A little upright panel with the robot's main switch stands at the edge of a shelf. It needs a block behind each end to keep it upright, so two blocks this year.

Take the shelf's top and the panel's inner face as datums. The panel is plywood, 3 mm thick and 60 mm long, and rises 22 mm above the shelf. The shelf is 4 mm thick and has a 2.8 mm hole for each block, 5 mm in from the panel and 5 mm from the panel's end. The switch sits in the middle of the panel, 12 mm up, and its body takes 8 mm of the length. A circuit board passes 30 mm above the shelf. Allow 10 N from a finger on the switch, pushing inward.

The finger tips the panel inward with 10 × 12 = 120 N mm, or 60 for each block. A block that reaches 10 mm in from the panel has its screw 5 mm from the edge it tips over, so the screw pulls 12 N. That is little for a wood screw.

I crosscut it from 10 mm square pine strip, 19 mm tall. It backs the panel to within 3 mm of its top, gives 190 mm² of glue, and stays 11 mm below the board. With the hole in its middle the block sits flush with the panel's end.

The pilot is 1.5 mm, 10 mm deep, up from the underside. A 2.2 x 13 screw through the shelf bites 9 mm.

CAD program (CadQuery, mm):

```python
"""Panel block. The origin is its middle, 9.5 mm above the shelf's top and 5 mm in from the panel's inner face; Z points up."""

import math
import cadquery as cq

STRIP = 10
POINT = 118  # drill point
BLOCK_H = 19

d = 1.5
depth = 10
point = d / 2 / math.tan(math.radians(POINT / 2))

# A blind hole, with the drill's point, up from the bottom face
pilot_hole = (
    cq.Workplane("XZ", origin=(0, 0, -BLOCK_H / 2))
    .polyline([(0, 0), (d / 2, 0), (d / 2, depth), (0, depth + point)])
    .close()
    .revolve(360, (0, 0), (0, 1))
)

result = cq.Workplane("XY").box(STRIP, STRIP, BLOCK_H).cut(pilot_hole)
```
